- Seals the cable-socket plate at the rear of a spraying robot's base against paint mist and water jets (IP65), at 0 to 40 °C.
- Datum: centre of the opening, x across, y up.
- Iron box: opening 176 × 128 mm with 12 mm corner radii, in a machined face.
- Steel plate over it: 208 × 160 mm, 6 mm corner radii, 4 mm thick.
- Eight M5 screws join the two, at (±96, ±72), (0, ±72) and (±96, 0).
- Once tightened, the plate stands 1 mm off the box.
- The plate comes off for service.
- 300 a year.

The joint needs a flat ring that fills a 1 mm gap. The 4 mm plate is stiff and its screws are at most 96 mm apart, so solid NBR will do. I take 1.2 mm sheet: closing to 1 mm squeezes it by 0.2 / 1.2 = 17%.

The ring follows the plate's outline and the box's opening, which gives a band 16 mm wide all round. The screws run down its middle. Their 5.5 mm holes leave 5.25 mm of rubber on each side, so the seal is unbroken inside the screws as well as outside them.

It is laser-cut. At 300 a year a cutting die isn't worth buying.

The model, in CadQuery:

```python
"""Socket gasket."""

import cadquery as cq

CLEAR = {3: 3.4, 4: 4.5, 5: 5.5, 6: 6.6, 8: 9, 10: 11, 12: 13.5}  # ISO 273
GASKET_SHEET = 1.2
BOX_WINDOW = (176, 128)
SOCKET_PLATE = (208, 160)


def grid(w, h, x=0, y=0):
    return [(x + i * w / 2, y + j * h / 2) for i, j in ((-1, -1), (1, -1), (1, 1), (-1, 1))]


def oblong(w, h, r, thickness):
    return cq.Workplane("XY").rect(w, h).extrude(thickness).edges("|Z").fillet(r)


def sheet_of(outline, thickness, holes, d, *windows):
    """A flat piece with screw holes and windows."""
    sheet = outline.cut(cq.Workplane("XY").pushPoints(holes).circle(d / 2).extrude(thickness))
    for window in windows:
        sheet = sheet.cut(window)
    return sheet


BOX_SCREWS = [*grid(SOCKET_PLATE[0] - 16, SOCKET_PLATE[1] - 16), (0, 8 - SOCKET_PLATE[1] / 2), (0, SOCKET_PLATE[1] / 2 - 8), (8 - SOCKET_PLATE[0] / 2, 0), (SOCKET_PLATE[0] / 2 - 8, 0)]

result = sheet_of(oblong(*SOCKET_PLATE, 6, GASKET_SHEET), GASKET_SHEET, BOX_SCREWS, CLEAR[5], oblong(*BOX_WINDOW, 12, GASKET_SHEET))
```
